On the right of a standing flight simulator a bent guard tube of 22 mm passes the rider twice, high and low, and this upright ties the two runs together and carries an armrest. From the crossing with the lower run's axis, the upper one lies 433 mm away along the upright; the lower run meets it at 70 degrees and the upper at 66, with the two turned by about 2 degrees to each other. Halfway up, an 8 mm plate, 80 mm high, brings in half the weight of a 100 kg rider, 490 N, acting 105 mm to one side; the ride is indoors, the rider's hands reach the bar, and 30 are needed a year.

Half the rider's weight, 105 mm off the axis, puts a couple of 51 N m into the middle of the bar, and each half bends with about 26 N m. A 22 x 3 mm tube has a section modulus of 753 mm³, so it sees 34 N/mm². S355 has plenty left for a rider who swings on it, and a 3 mm wall is easy to weld without burning through.

I keep the guard's own diameter. It fits a hand, and equal tubes make a neat joint. The bar is straight, so it is only sawn and notched.

Each end gets a 22.2 mm notch at its own angle, 66 and 70 degrees, so that it closes round the guard tube with a thin, even gap for the weld. The tube ends 6 mm short of each crossing, which leaves two horns to locate it. The notches must be cut with their 2 degrees of twist.

CAD program (CadQuery, mm):

```python
"""Right guard bar. It lies along x: x = 0 is the crossing with the upper run's axis, and x runs down to the lower one."""

import cadquery as cq

TUBE_D = 22
TUBE_WALL = 3
NOTCH_D = 22.2
NOTCH_BACK = 6
CAGE_FOOT_Z = 452
RAIL_FOOT_X = 203
CAGE_FOOT_Y = -70  # at the lower end of the rail to which the guard's two ends are welded
RAIL = [(240, 150, 1770), (307, 70, 1380), (303, -35, 840), (RAIL_FOOT_X, CAGE_FOOT_Y, 500), (RAIL_FOOT_X, CAGE_FOOT_Y, CAGE_FOOT_Z)]
GUARD_Z, GUARD, GUARD_BAR_Y = (1604, 1028), [(334, -250, 1440), (339, -265, 1128)], -110


def node(points, value, axis=2):
    """Where a centre line passes a height (or another coordinate), and its direction there."""
    a, b = next((a, b) for a, b in zip(points, points[1:]) if (a[axis] - value) * (b[axis] - value) < 0)
    share = (value - a[axis]) / (b[axis] - a[axis])
    a, b = cq.Vector(*a), cq.Vector(*b)
    return a + (b - a) * share, (b - a).normalized()


GUARD_NODES = [node(RAIL, z) for z in GUARD_Z]
GUARD_LINE = [GUARD_NODES[0][0].toTuple(), *GUARD, GUARD_NODES[1][0].toTuple()]
BAR_NODES = [node(line, GUARD_BAR_Y, 1) for line in (GUARD_LINE[:2], GUARD_LINE[2:])]

start, end = BAR_NODES[0][0], BAR_NODES[1][0]
bar = end - start
frame = cq.Plane(origin=start, xDir=bar, normal=bar.cross(BAR_NODES[0][1]))

result = (
    cq.Workplane("YZ", origin=(NOTCH_BACK, 0, 0))
    .circle(TUBE_D / 2)
    .circle(TUBE_D / 2 - TUBE_WALL)
    .extrude(bar.Length - 2 * NOTCH_BACK)
)

# the notches that seat it on the guard's two runs
out = cq.Vector(1, 0, 0)
for at, along in BAR_NODES:
    place = frame.toLocalCoords(at)
    along = frame.toLocalCoords(at + along) - place
    across = along.cross(out)
    reach = TUBE_D * (1 + abs(along.dot(out))) / across.Length / 2 + 3
    notch = (
        cq.Workplane(cq.Plane(origin=place, xDir=across, normal=along))
        .circle(NOTCH_D / 2)
        .extrude(reach, both=True)
    )
    result = result.cut(notch)
```
